- Backs a rubber end stop of a robot's shoulder, where the arm leans back against a thin sheet-metal lip that would bend by itself. Two per robot, 300 a year.
- It stands on the inner face of the turret's side wall, over a 5.5 mm hole. The wall is 10 mm thick and is reached from outside.
- The lip's back is flat, square to the wall, and passes 6.15 mm from the hole's axis.
- The rubber on the lip's other side lies from 28 to 48 mm from the wall.
- The arm strikes 32.5 mm from the wall with 375 N on each post, at full motor torque plus its own weight.
- From 49 mm a belt and a flat cable pass, so the post must end before that.
- One of the two comes out whenever the chain is serviced.

A plain round rod backs the lip whichever way it is turned. At 12 mm in diameter it stands 0.15 mm behind the lip, so it doesn't push the sheet out of place, yet takes over almost at once.

It is 48 mm long. That supports the rubber's whole length and stays 1 mm clear of the belt's way.

The blow bends it at the wall with 375 N x 32.5 mm = 12.2 N m. There, with the thread's hole taken off, it sees 74 MPa, so 6061-T6 is strong enough. To stop the post rocking on its 6 mm radius, the screw must clamp with 2 kN. An M5 does that with ease.

It is cut from bright bar, faced, and tapped M5 x 12 deep at both ends. Only one thread is used at a time, but this way nobody can put the post back the wrong way round after a chain job.

CAD program (OpenSCAD, mm):

```openscad
// Buffer post.

$fn = 96;

THREAD = [[2, 0.4], [3, 0.5], [4, 0.7], [5, 0.8], [6, 1]];  // ISO metric coarse pitches
TIE_TAP = [5, 12];
CHEEK_Z = 76;
TIE_D = 12;
BUFFER = [8, 20, 3];
BUFFER_Z = 38;
BUFFER_POST_L = CHEEK_Z - BUFFER_Z + BUFFER[1] / 2;
CHAMFER = 0.3;
eps = 0.01;

module bore(d, depth) {
    translate([0, 0, -depth])
        cylinder(d = d, h = depth + eps);
}

// Blind tapped holes, drilled three pitches deeper than the thread.
module tap(size, depth) {
    pitch = lookup(size, THREAD);
    bore(size, depth);
    bore(size - pitch, depth + 3 * pitch);
}

module chamfered_rod(d, length, c) {
    r = d / 2;
    rotate_extrude()
        polygon([
            [0, 0], [r - c, 0], [r, c],
            [r, length - c], [r - c, length], [0, length]
        ]);
}

module tapped_rod(d, length, size, depth) {
    difference() {
        chamfered_rod(d, length, CHAMFER);
        translate([0, 0, length]) tap(size, depth);
        rotate([180, 0, 0]) tap(size, depth);
    }
}

tapped_rod(TIE_D, BUFFER_POST_L, TIE_TAP[0], TIE_TAP[1]);
```
